Four of these hold a motor's rear casting, its aluminium body and its front flange together.
- Datum: the front flange's mounting face. The head bears on a 1 mm sealing washer, 11 mm across, whose rear face lies 276 mm behind it.
- The washer lies in a recess 12 mm across. A key reaches the head from behind only.
- Passages 6.6 mm wide lead to the flange, where an M6 thread in cast aluminium runs from 21 mm behind the datum up to it. Nothing may stand out there.
- The joint passes 35 N m by friction at a radius of about 55 mm. With a coefficient of 0.15 that takes 1.1 kN from each bolt, also at -20 °C.
- The aluminium warms to about 100 °C and grows more than steel.
- 12,000 a year.

A long bolt works as a spring, which helps here. At 6 kN a 5.3 mm shank stretches about 0.33 mm, so small settling of the washer and the joint faces costs little clamping force. Over 80 K the aluminium grows about 0.22 mm more than the bolt, which adds about 4 kN.

I head it from 23MnB4 wire, roll the thread, harden it to 8.8 and zinc it. Rolling raises the M6 thread from the 5.3 mm shank, so no metal is cut and the shank passes the 6.6 mm holes easily. Hot, at 10 kN, the thread carries 10,000 / 20.1 = 500 MPa, below the 640 MPa at which 8.8 steel yields.

Its length of 270 mm puts the tip 6 mm behind the mounting face. That gives 15 mm of engaged thread, 2.5 diameters, as cast aluminium needs. The thread is 24 mm long, so it never runs out before the head seats.

The head is 10 mm across, with a 5 mm hexagon socket, and bears inside the washer's edge.

The model, in build123d:

```python
"""Tie bolt. A long socket bolt whose thread is rolled up from a slim shank.

z = 0 is the underside of the head, 276 mm behind the flange's mounting face; z points to the rear."""

from build123d import *

LEAD_IN = 0.5
TIE_THREAD = 6
TIE_LENGTH, TIE_SHANK, TIE_THREAD_LENGTH, TIE_SOCKET = 270, 5.3, 24, 3.3


def outline(corners, plane=Plane.XY):
    """A polygon through (x, y) or (x, y, corner radius)."""
    with BuildSketch(plane) as sketch:
        with BuildLine():
            FilletPolyline(*[corner[:2] for corner in corners], radius=[corner[2] if corner[2:] else 0 for corner in corners], close=True)
        make_face()
    return sketch.sketch


def half_section(corners):
    """The (radius, z) section of a round piece."""
    return outline(corners, Plane.XZ)


def hex_socket(flats, z):
    with BuildSketch(Plane.XY.offset(z)) as sketch:
        RegularPolygon(flats / 2, 6, major_radius=False)
    return sketch.sketch


CAP_HEADS = {2.5: (4.5, 2), 4: (7, 3), 6: (10, 5)}      # ISO 4762: head and key

head, key = CAP_HEADS[TIE_THREAD]
thread, shank, run_out = TIE_THREAD / 2, TIE_SHANK / 2, TIE_THREAD_LENGTH - TIE_LENGTH
with BuildPart() as bolt:
    revolve(half_section([(0, -TIE_LENGTH), (thread, -TIE_LENGTH), (thread, run_out), (shank, run_out), (shank, 0), (head / 2, 0),
                          (head / 2, TIE_THREAD - LEAD_IN), (head / 2 - LEAD_IN, TIE_THREAD), (0, TIE_THREAD)]), Axis.Z)
    extrude(hex_socket(key, TIE_THREAD), -TIE_SOCKET, mode=Mode.SUBTRACT)

result = bolt.part
```
